Two sheet walls, 2 mm thick, meet end to end beside a machine's guide, and their joint needs a support behind it. Take the sheets' inner face and the joint as datums, with heights from the table.

Each sheet has two holes for M4 screws, 16 mm from the joint, at heights of 140 and 460 mm. The sheets stand upright to 595 mm and lean inwards above that. Below, a foot block is bolted to the table. Its top is at 20 mm, and it has two holes for M8 screws from underneath, 15 mm inside the sheets and 17 mm either side of the joint.

A moving cable chain passes 78 mm inside the sheets. Allow for someone who leans on the wall with 300 N at the upper screws. The post is hidden. Eighty a year.

Nothing here asks for more than a straight bar, so I saw one from 30 × 60 mm flat stock in 6061 and only add threads.

The 60 mm width backs both sheets with their screws 16 mm from the joint. The 30 mm depth puts the foot's M8 screws in the middle of the bar and leaves 48 mm to the chain. It stands from 20 to 575 mm, just under the bend in the walls.

The lean of 300 N acts 440 mm above the foot and gives 132 N m. In the bar that is 15 MPa, and at the upper screws it yields 0.9 mm, which the chain's gap takes easily. The foot is the tighter spot: the bar tips over its edge, 15 mm from the screws, and pulls each with 4,400 N. That is why the M8 threads go 16 mm deep. The four M4 threads for the sheets are 8 mm deep. It is hidden and stays bare.

The model, in build123d:

```python
"""Wall post. It stands behind the joint of two walls."""

import math
from build123d import *

TABLE_L = 4150
TABLE_T = 400
ISOLATOR_H = 250
GUIDE_X = 1485
WALL_X = 325
WALL_POST, WALL_POST_TOP, POST_FOOT, POST_FOOT_GRIP = (30, 60), 575, (55, 160, 20), 11
SHEET = 2
PITCH = {3: 0.5, 4: 0.7, 5: 0.8, 6: 1, 8: 1.25, 10: 1.5, 12: 1.75}
DOWN = (0, 0, -1)
RIGHT = (1, 0, 0)
BOTH = (-1, 1)
CUT = Mode.SUBTRACT


def frame(origin, z, x=None):
    return Plane(origin, x_dir=x, z_dir=z).location


def spots(normal, points):
    """Places on a face, with z out of it."""
    return [frame(p, normal) for p in points]


def within(parents, places):
    return [parent * p for parent in ([parents] if isinstance(parents, Location) else parents) for p in places]


def seen_from(origin, places):
    return within(origin.inverse(), places)


def raised(places, by):
    return [p * Pos(0, 0, by) for p in places]


def about(middle, size):
    return middle - size / 2, middle + size / 2


def outline(*corners):
    """A face through corners (u, v), or (u, v, radius) where they are rounded."""
    points, runs = [Vector(c[0], c[1]) for c in corners], []
    for i, (corner, p) in enumerate(zip(corners, points)):
        a, b = (points[i - 1] - p).normalized(), (points[(i + 1) % len(points)] - p).normalized()
        radius, half = corner[2] if len(corner) > 2 else 0, math.radians(a.get_angle(b)) / 2
        reach = radius / math.tan(half)
        runs.append((p + a * reach, p + (a + b).normalized() * (radius / math.sin(half) - radius), p + b * reach) if radius else (p, None, p))
    edges = []
    for (start, middle, end), following in zip(runs, runs[1:] + runs[:1]):
        if middle is not None:
            edges.append(Edge.make_three_point_arc(start, middle, end))
        if (following[0] - end).length > 1e-6:
            edges.append(Edge.make_line(end, following[0]))
    face = Face(Wire(edges))
    return face if face.normal_at().Z > 0 else -face


def oblong(u, v, radius=0):
    return outline((u[0], v[0], radius), (u[1], v[0], radius), (u[1], v[1], radius), (u[0], v[1], radius))


def prism(along, span, section, mode=Mode.ADD):
    """Extrudes a section (y, z), (x, z) or (x, y) over span on the axis x, y or z."""
    low, high = sorted(span)
    plane = {"x": Plane.YZ.offset(low), "y": Plane.XZ.offset(-high), "z": Plane.XY.offset(low)}[along]
    extrude(plane * section, high - low, dir=plane.z_dir, mode=mode)


def block(x, y, z, mode=Mode.ADD):
    prism("z", z, oblong(x, y), mode)


def rod(d, span, at=(Location(),), mode=Mode.ADD):
    with Locations(*raised(at, sum(span) / 2)):
        Cylinder(d / 2, abs(span[1] - span[0]), mode=mode)


def drill(places, d, depth):
    rod(d, (-depth, 0), places, CUT)


def tap(places, d, depth, pitch=None):
    """Blind threads, drilled three pitches deeper."""
    pitch = pitch or PITCH[d]
    drill(places, d, depth)
    drill(places, round(d - pitch + 0.01, 1), depth + 3 * pitch)


TABLE = Pos(0, 0, ISOLATOR_H + TABLE_T)
GUIDE = TABLE * Pos(GUIDE_X, 0, 0)
WALLS = [GUIDE * Rot(0, 0, turn) * Pos(WALL_X, s * TABLE_L / 4, 0) for turn in (0, 180) for s in BOTH]
WALL_POSTS = [GUIDE * Rot(0, 0, turn) * Pos(WALL_X - SHEET, 0, 0) for turn in (0, 180)]
WALL_END_SCREWS = spots(RIGHT, [(0, s * (TABLE_L / 4 - 16), z) for s in BOTH for z in (140, 460)])
POST_SCREWS = spots(DOWN, [(-WALL_POST[0] / 2, s * 17, POST_FOOT[2] - POST_FOOT_GRIP) for s in BOTH])
WALL_JOINT_SCREWS = [p for p in seen_from(WALL_POSTS[0], within(WALLS[:2], WALL_END_SCREWS)) if abs(p.position.Y) < 100]

with BuildPart() as part:
    block((-WALL_POST[0], 0), about(0, WALL_POST[1]), (POST_FOOT[2], WALL_POST_TOP))
    tap(raised(WALL_JOINT_SCREWS, -SHEET), 4, 8)
    tap(raised(POST_SCREWS, -POST_FOOT_GRIP), 8, 16)

result = part.part
```
